- Guides five lines through a steel plate on a mobile quarry saw and keeps them off the cut edges.
- The plate has five 56 mm holes in a row at 76 mm pitch. In order, the lines measure 22, 18, 38, 34 and 14 mm, each in the middle of its hole.
- Hoses arrive with their end fittings on. The fittings pass the 56 mm holes but are thicker than the hoses.
- In two of the three places a second row of holes lies 100 mm above or below, and the chassis stands against the pad's side of the plate, 200 mm from the row's middle, beyond the 14 mm line. In the third, the plate ends 208 mm from the row's middle.
- The lines shake and pull lightly. Expect oil, water, grit and frost.
- 18 a year.

The lines need something soft that grips them, yet opens for a fitting. I cut the pad from 4 mm NBR sheet, which stands oil; at 18 a year a laser needs no die.

Each hole has its hose's own diameter. The thickest line, 38 mm, then stays 9 mm from the steel all round. A 4 mm slit joins all five holes, so the rubber folds aside while a fitting is pushed through and closes behind it. The slit ends in the outer holes, which leaves more than 30 mm of whole rubber at each end to hold the pad together.

The outline is 395 × 80 mm with 15 mm corners. That gives 12 mm of gluing land above and below the steel holes and 17.5 mm at the ends. Two pads in rows 100 mm apart still have 20 mm between them, and half the length, 197.5 mm, stays inside the shorter plate and 2.5 mm clear of the chassis.

The part in CadQuery (millimetres):

```python
"""Bulkhead pad."""

import cadquery as cq

LINE_PITCH = 76
PORT_D = 56
BOOM_LINES = {"water": (22, -76), "drain": (18, -50), "return": (38, -14), "pressure": (34, 32), "supply": (14, 66)}  # diameter, and a second number that the pad doesn't use
PAD_T = 4
PORTS = [((k - 2) * LINE_PITCH, 0) for k in range(len(BOOM_LINES))]


def pierce(pad, diameter, points):
    """Round holes through the pad."""
    return pad.faces(">Z").workplane(origin=(0, 0, 0)).pushPoints(points).hole(diameter)


def slit(pad, start, end):
    """Joins a pad's holes, so that a hose's fitting can be pushed through."""
    middle = ((start[0] + end[0]) / 2, start[1])
    return (
        pad.faces(">Z")
        .workplane(origin=(0, 0, 0))
        .pushPoints([middle])
        .slot2D(end[0] - start[0] + 4, 4)
        .cutBlind(-PAD_T)
    )


pad = (
    cq.Workplane("XY")
    .box(len(PORTS) * LINE_PITCH + 15, PORT_D + 24, PAD_T)
    .edges("|Z")
    .fillet(15)
)
for port, (diameter, _) in zip(PORTS, BOOM_LINES.values()):
    pad = pierce(pad, diameter, [port])
pad = slit(pad, PORTS[0], PORTS[-1])

result = pad
```
